A hand-launched drone of about 1.6 kg lands on its belly at some 10 m/s, on grass, stubble or dirt. It needs a sole that takes the wear and can be replaced.

From the firewall, on the centre line:
- The belly's flat land is at least about 74 mm wide from x 80 to 240, and narrows to about 50 mm at x 55 and 43 mm at x 276.
- Threaded M3 inserts sit in the belly at x 64 and 256, 18 mm either side of centre.
- A camera looks down at x 91 through a 40 mm opening. Its 46 mm glass pane lies just inside the belly and must be kept from falling out, and off the ground.
- Drain holes at x 127.5 and 180, on the centre line, stay open.
- Nothing may catch on stubble.
- Wet, −10 to 38 °C. 120 a year, plus spares.

HDPE slides well on grass, takes up no water and wears without splintering. I rout it from 3 mm sheet with the running face up, so outline, windows, chamfers and countersinks come from one set-up.

The plate runs from x 55 to 276 and is 66 mm wide, narrowing at both ends with the flat land. A 42 mm hole under the camera leaves the view free and still overlaps the pane's rim by 2 mm. The sheet's thickness keeps the glass 3 mm off the ground.

A second window, 120 × 44 mm, clears both drains and saves about 15 g. It leaves a runner 11 mm wide on each side. All lower edges have a 1.5 mm chamfer, the windows' too, so stubble rides over them.

Four countersunk M3 screws hold it. Countersinks of 6.8 mm would leave their 6.72 mm heads only 0.04 mm under the face, so they would scrape from the first landings, then stand proud of the softer plastic, where they could catch on stubble and their sockets would wear. So I make the countersinks 7.8 mm: the heads lie 0.54 mm deep, and 0.8 mm of sheet is left below the cone. Once that 0.54 mm has worn away, the heads begin to scrape. That is the sign to change the skid.

The model, in FreeCAD:

```python
"""Skid."""

import FreeCAD as App
import Part
from FreeCAD import Vector
from math import sin, tan

SIDES = 1, -1
M3_CLEAR = 3.4
BELLY_Z = 3  # flat land for the skid
SKID_X = (55, 276)
SKID_HALF = 33
SKID_EDGE = 1.5
SKID_SINK = 7.8  # sinks the 6.72 mm screw heads 0.54 mm, as room for wear
SKID_SCREWS = [(x, s * 18) for x in (64, 256) for s in SIDES]
SKID_WINDOW = (124, 244, 44, 12)  # from, to, wide, corner
CAMERA_X = 91
LENS_WINDOW = 40


def outline(half):
    """A flat face, from the corners (x, y, radius) of its left half."""
    corners = [*half, *((x, -y, radius) for x, y, radius in half[::-1])][::-1]
    points = [Vector(x, y, 0) for x, y, radius in corners]
    arcs = []
    for i, (x, y, radius) in enumerate(corners):
        p = points[i]
        back = (points[i - 1] - p).normalize()
        ahead = (points[(i + 1) % len(points)] - p).normalize()
        half_angle = back.getAngle(ahead) / 2
        reach = radius / tan(half_angle)
        inward = (back + ahead).normalize()
        middle = p + inward * (radius / sin(half_angle) - radius)
        arcs.append((p + back * reach, middle, p + ahead * reach))
    edges = []
    for i, (start, middle, end) in enumerate(arcs):
        edges.append(Part.LineSegment(arcs[i - 1][2], start).toShape())
        edges.append(Part.Arc(start, middle, end).toShape())
    return Part.Face(Part.Wire(edges))


SKID_OUTLINE = [(SKID_X[0], 21, 6), (CAMERA_X - 12, SKID_HALF, 30), (SKID_X[1] - 34, SKID_HALF, 30), (SKID_X[1], 14, 10)]

x0, x1, wide, corner = SKID_WINDOW
skid = outline(SKID_OUTLINE).extrude(Vector(0, 0, BELLY_Z))
skid = skid.cut(Part.makeCylinder(LENS_WINDOW / 2 + 1, BELLY_Z, Vector(CAMERA_X, 0, 0)))
window = outline([(x0, wide / 2, corner), (x1, wide / 2, corner)])
skid = skid.cut(window.extrude(Vector(0, 0, BELLY_Z)))
skid = skid.makeChamfer(SKID_EDGE, [e for e in skid.Edges if e.CenterOfMass.z < 0.01])
for x, y in SKID_SCREWS:
    skid = skid.cut(Part.makeCylinder(M3_CLEAR / 2, BELLY_Z, Vector(x, y, 0)))
    skid = skid.cut(Part.makeCone(SKID_SINK / 2, M3_CLEAR / 2, (SKID_SINK - M3_CLEAR) / 2, Vector(x, y, 0)))

result = skid
Part.show(result)
```
